The steel pedestal of a wafer stepper has two long beams. Four short arms stand out sideways from them near the front. All serve for lashing, and two also carry loader parts that lie beyond the beams.

Each arm joins the outer side of a beam, a face 120 mm high whose top is 140 mm above the floor. The beam's edges are rounded at 12 mm, so the middle 96 mm of that face is flat. Its own top must be level with the beam's, since a floor sheet covers both. Distances are from that face.
- Heaviest part carried: a mast 1840 mm high with a robot on it, about 45 kg together. Its foot, 80 mm deep and 120 mm wide, is centred 245 mm out.
- Another arm takes a 50 mm square table leg, centred 35 mm out and 20 mm off the arm's centre line.
- The chamber's frame starts 311 mm out and must not be touched.

In transport a 10 mm lashing pin passes across each arm. 480 a year.

What counts here is stiffness, because any tilt of the arm is magnified at the top of a 1840 mm mast. I use S235 hollow section, 200 x 120 x 8 mm, sawn square and welded to the beam. Its top and bottom walls meet the beam's rounded edges, so those two seams are groove welds, dressed flush on top for the floor sheet, and underneath where the pedestal's floor pads lap the seam. Its 120 mm height brings top and underside level with the beam, and its 200 mm width leaves 40 mm on each side of the mast's foot for the weld.

The mast loads the root with 440 N × 245 mm = 108 N m. Over a section modulus of about 184,000 mm³ that is only 0.6 MPa. The arm tilts by 440 × 245² / (2 × 210,000 × 11 × 10⁶) = 6 µrad, which moves the mast's top by about 0.01 mm.

At 300 mm long it reaches 15 mm past the mast's foot and stops 11 mm short of the chamber. A 12 mm hole through both side walls takes the lashing pin, 75 mm from the beam and 25 mm above the centre line. A lashing pulls harder than the mast, but even 20 kN there loads the root with only 1,500 N m, or 8 MPa, and the pin presses on the two walls with 20,000 / (2 × 10 × 8) = 125 MPa, against a yield strength of 235 MPa. The pin itself is weaker: with half of that pull at each end, 10 mm out from the wall, it bends at 10,000 × 10 / 98 = 1,020 MPa, far above the yield strength of a common steel pin. So the pin, not the arm, limits the lashing, which may pull no harder than the pin is rated for.

The model, in build123d:

```python
"""Outrigger, drawn standing on end: z = 0 is the beam's face, z runs outward from it, and y points up from the arm's centre line."""

from build123d import *

CENTRE = [(0, 0)]


def span(size):
    return size if isinstance(size, tuple) else (-size / 2, size / 2)


PEDESTAL_BEAM = (200, 120, 8)
OUTRIGGER_LENGTH = 300
LASHING_HOLE = (25, 75)


def boss(diameter, along, at=CENTRE, axis="Z", mode=Mode.ADD):
    start, end = span(along)
    mid = (start + end) / 2
    places = {"X": lambda y, z: Pos(mid, y, z) * Rot(0, 90, 0), "Y": lambda x, z: Pos(x, mid, z) * Rot(90, 0, 0), "Z": lambda x, y: Pos(x, y, mid)}
    with Locations(*[places[axis](*point) for point in at]):
        Cylinder(diameter / 2, end - start, mode=mode)


def drill(diameter, along, at=CENTRE, axis="Z"):
    boss(diameter, along, at, axis, Mode.SUBTRACT)


def tube(section, length):
    width, height, wall = section
    with BuildPart() as piece:
        with BuildSketch():
            RectangleRounded(width, height, 2 * wall)
            RectangleRounded(width - 2 * wall, height - 2 * wall, wall, mode=Mode.SUBTRACT)
        extrude(amount=length)
    return piece.part


with BuildPart() as piece:
    add(tube(PEDESTAL_BEAM, OUTRIGGER_LENGTH))
    drill(12, PEDESTAL_BEAM[0], [LASHING_HOLE], "X")

result = piece.part
```
